The rear tray closes a spray drone's tail from below and houses its power board and battery socket (2,000 a year, hosed down, and slow to burn beside the battery). From the floor under the drone's middle (x aft, z up), it hangs by M4 screws from a cross member (outer face x 158, underside z 405.5, screws 152, ±106) and two corners whose undersides slope at 11° (screws 151, ±190 and 194, ±147), and a cover meets its rim at z 440 over the plan (329, ±80), (271, ±140), with M4 screws at (317, ±26, 462). Each leg, screwed through the floor to a metal bracket by four M4 on a 19 mm radius (45° and 120° either way from outboard), arrives at (246, ±103, 394) raked 20° and splayed 8°; a 92 x 152 mm battery stands through the middle at x 209, its cradle screwed by M4 at y ±84, z 393, x 167, 189 and 211, and a guide round it hangs into the opening to z 420, its outside at the rim y ±82.7 and x 259.7, its rear corners rounded to 6 mm; the board needs M3 screws at (288 ±16, ±27, 417), the socket M4 at (210 and 264, −131.5, 464).

The battery passes through the tray, and the electronics beside it must stay dry. So a wall runs along the opening's sides and rear, and the tray becomes a U-shaped trough about it. The tray alone would not keep the hose out: it stops 0.3 mm under the cross member and 0.3 to 0.9 mm short of the frame's upright faces. So a bead of neutral-cure silicone, which does not corrode the frame or the boards, is laid on all these edges just before the tray goes up. What squeezes out is wiped flush, because the battery's guide passes only 0.3 mm from the wall. The bead must be cut and renewed whenever the tray comes off. The cradle screws through this wall into the brackets behind, so the plastic does not carry the pack.

It is moulded in flame-retardant glass-filled nylon with 3 mm walls. The parting lies on the rim, and the walls have at least 1 degree of draft. Over each leg the floor rises as a 20 degree ramp, nearly square to the leg, and is merely clamped between mount and bracket.

Board, socket and cover screws run in brass inserts on posts, since they are undone in service. The posts are cored from below where they are tall enough. Flat wings reach out under the two corners. The opening's rear corners have a 6 mm radius, because the tray twists with the frame. Holes that slant to the pull are drilled in a jig, and two 3 mm drains sit at the low points.

The model, in build123d:

```python
"""Rear tray."""

import functools
import math
from build123d import *

def sin(degrees):
    return math.sin(math.radians(degrees))


def cos(degrees):
    return math.cos(math.radians(degrees))


def tan(degrees):
    return math.tan(math.radians(degrees))


SIDES = LEFT, RIGHT = -1, 1
ENDS = FRONT, REAR = -1, 1
FAR = 600
DRAFT = 1
GATE_LAND = 1  # a flat on which the gate is trimmed
CLEARANCE = {3: 3.4, 4: 4.5, 5: 5.5}
SLOPE = 11
FRAME_Z = 401
FRAME = Plane((0, 0, FRAME_Z), x_dir=(cos(SLOPE), 0, sin(SLOPE)), z_dir=(-sin(SLOPE), 0, cos(SLOPE)))
RING_X = 138
BEAM_H = 50
CROSS_W, CROSS_WALL, CROSS_HALF = 20, 2, 126
CROSS_RISE = 29.5  # its middle over the frame's
CROSS_X = RING_X + CROSS_W
CORNER_H = 56
CORNER_FACE = 10
FACE_IN, FACE_OUT = 35, 45  # the arm's seat, each way from the arm's axis
CROSS_TONGUE_T = 8
TONGUE_POST = (CROSS_X - CROSS_WALL - CROSS_TONGUE_T / 2, 106)  # upright M4 for trays and cover
WING_SCREWS = (27, -33)  # M4 under the arm's seat
ARM_ANGLE = 45
SEAT_R = 245
SKID_D = 22
TRACK, SPLAY, RAKE = 314, 8, 20
SKID_CORNERS = [(-312, 76), (-272, 0), (-140, 0), (-49, 91), (110, 91), (201, 0), (387, 0)]
MOUNT_SCREWS, MOUNT_SCREW_R = {FRONT: (0, 142, -142), REAR: (45, 120, -120, -45)}, 19
BRACKET_BOSS = 9
TRAY_WALL = 3
SHELL_PLAY = 0.3  # to the frame; a bead of neutral-cure silicone fills it at assembly, wiped flush
RIM = CORNER_H / 2
SEAM_GAP = 1
DRAIN_D, DRAINS = 3, {FRONT: [(-339, 0), (-246, 0)], REAR: [(180, -130), (180, 130)]}
NOSE_PLAN = [(-281, 125), (-373, 40)]
NOSE_KEEL = [(-130, -RIM - TRAY_WALL), (-253, -RIM - TRAY_WALL), (-259, -51), (-390, -51)]
CANOPY_POST = (-278, 85, 379)
TAIL_PLAN = [(329, 80), (271, 140)]
TAIL_RIM = 440
RAMP_FROM = (220, 385)  # the rear legs stand on this ramp
TAIL_KEEL = [(130, RAMP_FROM[1]), RAMP_FROM, (RAMP_FROM[0] + 56, RAMP_FROM[1] + 56 * tan(RAKE)), (340, 408)]
COAMING_X, COAMING_Y = 260, 83
BAY_R = 6  # the rear corners of the coaming, and of the guide in it
CRADLE_SCREWS = (167, 211)
STRAP_X = 189
TAIL_POST = (317, 26, 462)
POST_FOOT, POST_FOOT_Z = 9, 423  # fills the wedge where a post meets a leaning wall
INLET_AT = (237, -122, 464)
INLET_SCREWS = [(-27, -9.5), (27, -9.5)]
INLET_WEB = 8  # ties each of its two posts to the tray's wall
POST_D, WELL_D, INSERT_L = {3: 8, 4: 9.5}, 9, {3: 6, 4: 8}
PUMP_AT = (-220, 0, -85)
PUMP_FEET = [(u, y) for u in (-32, 32) for y in (-42, 40)]  # for the front tray, which shares tray_holes
BUFFER_H = 15
GLAND_AT = (-173, 23)
GLAND_D = 12
GROMMET_AT, GROMMET_D = (-290, 50), 10  # for the front tray too
SIGNAL_AT = (-212, 0, 348)
SIGNAL_HOLES = [(x, y) for x in (-22, 22) for y in (-60, 60)]
POWER_AT = (288, 0, 417)
POWER_HOLES = [(x, y) for x in (-16, 16) for y in (-27, 27)]
NOSE_LEAN = 19
CAMERA_DROP = 42
LENS_D = 15
CAMERA_SCREW = (-330, 19, 305)


def frame_z(x, w=0):
    """Height at x of the plane that lies w over the frame's middle plane."""
    return FRAME_Z + x * tan(SLOPE) + w / cos(SLOPE)


def on_seat(across, out=0):
    """Plan position of a point on the rear right arm's seat; across counts forward and outboard."""
    return ((SEAT_R + out) * cos(ARM_ANGLE) - across * sin(ARM_ANGLE), (SEAT_R + out) * sin(ARM_ANGLE) + across * cos(ARM_ANGLE))


WING_TIP, SEAT_END = on_seat(FACE_IN), on_seat(-FACE_OUT)
WING_ROOT = (RING_X, WING_TIP[1] - WING_TIP[0] + RING_X)
CORNER_PLAN = [(RING_X, CROSS_HALF), (SEAT_END[0] - SEAT_END[1] + CROSS_HALF, CROSS_HALF), SEAT_END, WING_TIP, WING_ROOT]
CROSS_TOP = {end: FRAME_Z + end * CROSS_RISE + BEAM_H / 2 for end in ENDS}
CROSS_BOTTOM = {end: CROSS_TOP[end] - BEAM_H for end in ENDS}


def inset(points, by):
    """An anticlockwise polygon with each edge moved inward by its own distance."""
    by = by if isinstance(by, list) else [by] * len(points)
    lines = []
    for (x0, y0), (x1, y1), distance in zip(points, points[1:] + points[:1], by):
        length = math.hypot(x1 - x0, y1 - y0)
        a, b = (y0 - y1) / length, (x1 - x0) / length
        lines.append((a, b, a * x0 + b * y0 + distance))
    return [((c * e - b * f) / (a * e - b * d), (a * f - c * d) / (a * e - b * d))
            for (a, b, c), (d, e, f) in zip(lines[-1:] + lines, lines)]


def oblong(x0, x1, y0, y1):
    return [(x0, y0), (x1, y0), (x1, y1), (x0, y1)]


def both_sides(half):
    """A whole plan from its right half, which runs from tail to nose."""
    return half + [(x, -y) for x, y in reversed(half)]


def leans_round(back, sides, front):
    """A lean for each edge of such a plan."""
    return [*sides, front, *reversed(sides), back]


def meet(*planes):
    """The point that three planes share; each is (normal, distance from the origin)."""
    (a, p), (b, q), (c, r) = planes
    return (b.cross(c) * p + c.cross(a) * q + a.cross(b) * r) / a.dot(b.cross(c))


def walls(plan, height, levels, lean, wall=0):
    """A prism whose sides pass through plan at height(x) and lean inward toward the second level."""
    lean = lean if isinstance(lean, list) else [lean] * len(plan)
    rim = [Vector(x, y, height(x)) for x, y in plan]
    sides = []
    for start, end, angle in zip(rim, rim[1:] + rim[:1], lean):
        along = (end - start).normalized()
        out = along.cross(Vector(0, 0, 1)).normalized()
        normal = out * cos(angle) + out.cross(along) * math.copysign(1, levels[1] - levels[0]) * sin(angle)
        sides.append((normal, normal.dot(start) - wall))
    up = Vector(height(0) - height(1), 0, 1)
    return Solid.make_loft([Wire.make_polygon([meet(a, b, (up, height(0) + level)) for a, b in zip(sides[-1:] + sides, sides)]) for level in levels], ruled=True)


def facet(point, bearing, elevation):
    return Plane(point, z_dir=(cos(elevation) * cos(bearing), cos(elevation) * sin(bearing), sin(elevation)))


def above_keel(keel, wall=0):
    """All that lies over a keel line, which runs toward +x."""
    with BuildPart() as room:
        with BuildSketch(Plane.XZ) as side:
            Polygon(*inset(keel + [(keel[-1][0], FAR), (keel[0][0], FAR)], wall), align=None)
            fillet(side.vertices().sort_by(Axis.X)[2:-2], 5)
        extrude(amount=FAR / 2, both=True)
    return room.part


def tapered(x, y, z0, z1, d, draft=DRAFT):
    """An upright pin of diameter d at z0 that widens by its draft toward z1."""
    return Solid.make_cone(d / 2, d / 2 + abs(z1 - z0) * tan(draft), abs(z1 - z0), Plane((x, y, z0), z_dir=(0, 0, z1 - z0)))


def rod(d, start, way, length):
    return Solid.make_cylinder(d / 2, length, Plane(start, z_dir=way))


TUB_OUTLINE = both_sides(TAIL_PLAN + [(RING_X, TAIL_PLAN[1][1])])


@functools.cache
def rear_tray_form(wall=0):
    with BuildPart() as form:
        add(walls(TUB_OUTLINE, lambda x: TAIL_RIM, (wall, -70), leans_round(8, (6, DRAFT), DRAFT), wall))
        fillet([e for e in form.edges() if e.center().X > 200 and abs((e % 0).Z) > 0.8], 6 - wall)
        add(above_keel(TAIL_KEEL, wall), mode=Mode.INTERSECT)
    return form.part


def facing(point, way):
    """A place whose z axis points along way."""
    return Plane(point, z_dir=way).location


def spot(place, x=0, y=0, z=0):
    return (place * Pos(x, y, z)).position


def heading(place, x=0, y=0, z=0):
    return spot(place, x, y, z) - place.position


def wing_holes(end, side):
    """On a corner's underside, pointing down."""
    return [facing((end * x, side * y, frame_z(end * x, -RIM)), -FRAME.z_dir) for x, y in (on_seat(across, end - CORNER_FACE / 2) for across in WING_SCREWS)]


def skid_place(side):
    return Location((0, side * TRACK / 2, SKID_D / 2), (side * SPLAY, 0, 0))


def leg_axis(end, side):
    x, z = SKID_CORNERS[0 if end == FRONT else -1]
    return Axis(spot(skid_place(side), x, 0, z), heading(skid_place(side), -end * sin(RAKE), 0, cos(RAKE)))


LEG_SEATS = {FRONT: FRAME.offset(-RIM - TRAY_WALL), REAR: facet((RAMP_FROM[0], 0, RAMP_FROM[1]), 180, 90 - RAKE)}


def on_leg(end, side, plane):
    leg = leg_axis(end, side)
    return leg.position + leg.direction * ((plane.origin - leg.position).dot(plane.z_dir) / leg.direction.dot(plane.z_dir))


def along_leg(end, side, point, toward):
    up = leg_axis(end, side).direction
    return Plane(point, x_dir=toward - up * toward.dot(up), z_dir=up).location


def mount_place(end, side):
    return along_leg(end, side, on_leg(end, side, LEG_SEATS[end]), LEG_SEATS[end].z_dir)


def mount_seat(end):
    """The face of a leg mount that lies on the tray, in the mount's own frame."""
    return Rot(0, leg_axis(end, RIGHT).direction.get_angle(LEG_SEATS[end].z_dir), 0)


def flange_holes(end):
    stretch = 1 / heading(mount_seat(end), z=1).Z
    return [mount_seat(end) * Pos(MOUNT_SCREW_R * cos(angle) * stretch, MOUNT_SCREW_R * sin(angle)) for angle in MOUNT_SCREWS[end]]


def mount_holes(end, side):
    return [mount_place(end, side) * hole for hole in flange_holes(end)]


def coaming_y(z):
    """Half the width of the rear tray's opening for the battery."""
    return COAMING_Y + (TAIL_RIM - z) * tan(DRAFT)


BRACKET_SOLE = RAMP_FROM[1] + TRAY_WALL + 0.5
CRADLE_SCREW_Z = BRACKET_SOLE + BRACKET_BOSS / 2


def cradle_holes(side, places=(*CRADLE_SCREWS, STRAP_X)):
    """On the coaming, pointing into the bay."""
    return [facet((x, side * coaming_y(CRADLE_SCREW_Z), CRADLE_SCREW_Z), -90 * side, -DRAFT).location for x in places]


PUMP = FRAME.location * Pos(PUMP_AT)
PUMP_FOOT = -RIM - TRAY_WALL - BUFFER_H - PUMP_AT[2]
BUFFERS = [PUMP * Pos(u, y, PUMP_FOOT) for u, y in PUMP_FEET]
LEAD_HOLE = facing((*GLAND_AT, frame_z(GLAND_AT[0], -RIM - TRAY_WALL)), -FRAME.z_dir)
GROMMET = facing((*GROMMET_AT, frame_z(GROMMET_AT[0], NOSE_KEEL[-1][1])), -FRAME.z_dir)
NOSE_X = NOSE_PLAN[-1][0]
LENS = facet((NOSE_X + CAMERA_DROP * tan(NOSE_LEAN), 0, frame_z(NOSE_X, RIM) - CAMERA_DROP), 180, -NOSE_LEAN).location


def pair(x, y, z):
    return [Pos(x, side * y, z) for side in SIDES]


NOSE_SEATS = pair(*CANOPY_POST)
SIGNAL_SEATS = [Pos(SIGNAL_AT) * Pos(x, y) for x, y in SIGNAL_HOLES]
CAMERA_SEATS = pair(*CAMERA_SCREW)
TAIL_SEATS = pair(*TAIL_POST)
INLET_SEATS = [Pos(INLET_AT) * Pos(x, y) for x, y in INLET_SCREWS]
POWER_SEATS = [Pos(POWER_AT) * Pos(x, y) for x, y in POWER_HOLES]
POSTS = {FRONT: {4: NOSE_SEATS, 3: SIGNAL_SEATS + CAMERA_SEATS}, REAR: {4: TAIL_SEATS + INLET_SEATS, 3: POWER_SEATS}}
TRAY_SEATS = {end: pair(end * TONGUE_POST[0], TONGUE_POST[1], CROSS_BOTTOM[end]) for end in ENDS}


def corner_footprint(end, side):
    return [(end * x, side * y) for x, y in CORNER_PLAN][::end * side]


def frame_room(end, way):
    """What a tray (way 1) or cover (-1) leaves free for the corners and the cross member."""
    half = [(CROSS_X, CROSS_HALF), CORNER_PLAN[1], on_seat(-FACE_OUT, 20), on_seat(90, 20)]
    plan = inset([(end * x, y) for x, y in both_sides(half)][::end], -SHELL_PLAY)
    room = walls(plan, lambda x: frame_z(x, -RIM if way > 0 else RIM + SEAM_GAP), (0, way * 70), -DRAFT)
    if (end, way) == (REAR, 1):
        room -= walls(oblong(0, 2 * CROSS_X, -CROSS_HALF, CROSS_HALF), lambda x: CROSS_BOTTOM[REAR] - SHELL_PLAY, (0, -20), -DRAFT, 2 * SHELL_PLAY)
    return room


def tray_floor(end, x):
    """Height of a tray's underside at x."""
    keel = TAIL_KEEL if end == REAR else [(at, frame_z(at, w)) for at, w in reversed(NOSE_KEEL)]
    return next(z0 + (z1 - z0) * (x - x0) / (x1 - x0) for (x0, z0), (x1, z1) in zip(keel, keel[1:]) if x <= x1)


def tray_fixings(end):
    """Posts, bosses and webs; the holes in them from above; those from below."""
    stands, from_above, from_below = [], [], []
    for d, seats in POSTS[end].items():
        for x, y, top in (seat.position for seat in seats):
            floor, pocket = tray_floor(end, x), top - INSERT_L[d] - 2
            stands.append(tapered(x, y, top, floor - 3, POST_D[d]))
            from_above.append(rod(d + 1, (x, y, pocket), (0, 0, 1), INSERT_L[d] + 2))
            if pocket - floor > 5:
                from_below.append(tapered(x, y, pocket - 2, floor - 5, POST_D[d] - 3.5))
    for x, y, top in (seat.position for seat in TRAY_SEATS[end]):
        stands.append(tapered(x, y, top, tray_floor(end, x) - 3, WELL_D + 2 * TRAY_WALL))
        from_below += [tapered(x, y, top - TRAY_WALL, tray_floor(end, x) - 5, WELL_D), rod(CLEARANCE[4], (x, y, top), (0, 0, -1), 2 * TRAY_WALL)]
    if end == REAR:
        inlets, tails = ([seat.position for seat in seats] for seats in (INLET_SEATS, TAIL_SEATS))
        webs = [(oblong(x - INLET_WEB / 2, x + INLET_WEB / 2, y - POST_FOOT, y), TAIL_RIM) for x, y, top in inlets]
        webs += [(oblong(x, x + 2 * POST_FOOT, y - POST_FOOT, y + POST_FOOT / 4), POST_FOOT_Z) for x, y, top in inlets[1:]]
        webs += [(oblong(x, x + 2 * POST_FOOT, y - POST_FOOT / 2, y + POST_FOOT / 2), POST_FOOT_Z) for x, y, top in tails]
        stands += [walls(plan, lambda x: top, (0, -60), -DRAFT / 2) & rear_tray_form(TRAY_WALL / 2) for plan, top in webs]
    return stands, from_above, from_below


def tray_wings(end):
    return [walls(corner_footprint(end, side), lambda x: frame_z(x, -RIM), (0, -TRAY_WALL / cos(SLOPE)), 2 * DRAFT) for side in SIDES]


def tray_holes(end):
    """Holes that are drilled after moulding: (diameter, place on the outside, pointing out)."""
    holes = [(CLEARANCE[4], hole * Pos(0, 0, TRAY_WALL)) for side in SIDES for hole in wing_holes(end, side)]
    holes += [(CLEARANCE[4], hole * Rot(180, 0, 0)) for side in SIDES for hole in mount_holes(end, side)]
    holes += [(DRAIN_D, facing((x, y, tray_floor(end, x)), -FRAME.z_dir if end == FRONT else (0, 0, -1))) for x, y in DRAINS[end]]
    if end == FRONT:
        holes += [(CLEARANCE[4], buffer * Location((0, 0, BUFFER_H), (180, 0, 0))) for buffer in BUFFERS]
        holes += [(GLAND_D + 0.2, LEAD_HOLE), (GROMMET_D, GROMMET), (LENS_D + 0.5, LENS)]
    else:
        holes += [(CLEARANCE[4], hole) for side in SIDES for hole in cradle_holes(side)]
    return holes


def rounded_aft(prism, radius):
    """A prism of the battery bay, with its two rear corners rounded."""
    with BuildPart() as part:
        add(prism)
        edges = part.faces().sort_by(Axis.X)[-1].edges().sort_by(Axis.Y)
        fillet([edges[0], edges[-1]], radius)
    return part.part


def bay_opening(wall=0):
    return rounded_aft(walls(oblong(RING_X - 20, COAMING_X, -COAMING_Y, COAMING_Y), lambda x: TAIL_RIM, (10, -70), -DRAFT, -wall), BAY_R + wall)


@functools.cache
def rear_tray_moulding():
    stands, from_above, from_below = tray_fixings(REAR)
    with BuildPart() as room:
        add(rear_tray_form(TRAY_WALL))
        add(bay_opening(TRAY_WALL), mode=Mode.SUBTRACT)
    with BuildPart() as inside:
        add(stands)
        add(above_keel(TAIL_KEEL, TRAY_WALL / 2), mode=Mode.INTERSECT)
    with BuildPart() as wings:
        add(tray_wings(REAR))
        add(rear_tray_form(TRAY_WALL / 2), mode=Mode.SUBTRACT)
        Box(2 * FAR, 2 * (TAIL_PLAN[1][1] - TRAY_WALL), 2 * FAR, mode=Mode.SUBTRACT)
    with BuildPart() as part:
        add(rear_tray_form())
        split(bisect_by=facet((TAIL_PLAN[0][0] - GATE_LAND / 2, 0, TAIL_RIM), 0, -DRAFT), keep=Keep.BOTTOM)
        add([room.part, bay_opening(), frame_room(REAR, 1)], mode=Mode.SUBTRACT)
        add(wings.part)
        add(inside.part)
        add(from_above + from_below, mode=Mode.SUBTRACT)
    return part.part


moulding = rear_tray_moulding()
end = REAR

with BuildPart() as part:
    add(moulding)
    add([rod(d, spot(place, z=1), heading(place, z=-1), TRAY_WALL + 1.5) for d, place in tray_holes(end)], mode=Mode.SUBTRACT)

result = part.part
```
